A driverless truck throws a blue spot on the floor ahead to warn people. The lamp sits on the front of a steel post, and this part holds it.

- Lamp: 86 mm diameter, 44 deep plus a 4 mm domed lens, 0.4 kg. Two pivot bosses, 90 mm over their faces, have M6 threads on the axis through its middle.
- It is aimed once, about 55° below level, but must be free to tilt to any angle.
- Post: flat face 150 wide, 6 mm wall, two M5 threads 50 apart at the pivot's height.
- Nothing may stand more than 110 mm out from the post.
- A knock of 50 N can come from any side.
- Indoors, visible, 300 a year.

The lamp pivots on two side bosses, so a U-shaped bracket suits: its back on the post, an arm on each boss.

A tilting lamp sweeps √(43² + 22²) = 48 mm from its pivot. I put the back's inner face 51 mm away, so the lamp turns freely. With the lamp, everything stays within 103 mm of the post.

The arms are 90 mm apart inside, to meet the bosses, and 28 mm high. In 3 mm S235, a 50 N side knock taken by one arm alone gives 50 × 51 / 42 = 61 MPa. M6 screws through 6.6 mm holes clamp the chosen angle; two 5.5 mm holes take the post's screws.

It is laser-cut, bent twice and powder-coated. The arms' free corners are rounded by 10 mm, since the bracket stands in the open.

The model, in OpenSCAD:

```openscad
// Spot bracket. Drawn about the lamp's pivot.

$fn = 96;

SIDES = [-1, 1];
// clearance holes by thread
CLEAR_5 = 5.5;
CLEAR_6 = 6.6;
BRACKET = 3;  // loaded brackets
POST_D = 120;
POST_Y = 172;
SPOT_Y = 58;
SPOT_D = 86;
SPOT_SCREW_X = 25;
WIDTH = 28;
LEG_END = -14;
LEG_R = 10;
eps = 0.01;

POST_FRONT = POST_Y - POST_D / 2;

half = SPOT_D / 2 + 2;
back = POST_FRONT - SPOT_Y - BRACKET;

// A block from y = bottom to y = top, with its two top corners rounded.
module arch(half, bottom, top, r) {
    hull() {
        for (s = SIDES)
            translate([s * (half - r), top - r])
                circle(r);
        translate([-half, bottom])
            square([2 * half, 1]);
    }
}

// A U-shaped strip of thickness t, with inside radius r.
module folded(t, r) {
    difference() {
        arch(half + t, LEG_END - 1, back + t, r + t);
        arch(half, LEG_END - 2, back, r);
    }
}

// The strip's width seen from the side, with rounded leg ends.
module side() {
    hull() {
        for (s = SIDES)
            translate([LEG_END + LEG_R, s * (WIDTH / 2 - LEG_R)])
                circle(LEG_R);
        translate([back, -WIDTH / 2])
            square([BRACKET + 1, WIDTH]);
    }
}

difference() {
    intersection() {
        linear_extrude(WIDTH + 2, center = true)
            folded(BRACKET, BRACKET);
        rotate([90, 0, 90])
            linear_extrude(2 * (half + BRACKET + 1), center = true)
                side();
    }
    rotate([0, 90, 0])
        cylinder(d = CLEAR_6, h = 2 * SPOT_D, center = true);
    for (s = SIDES)
        translate([s * SPOT_SCREW_X, back - eps, 0])
            rotate([-90, 0, 0])
                cylinder(d = CLEAR_5, h = BRACKET + 2 * eps);
}
```
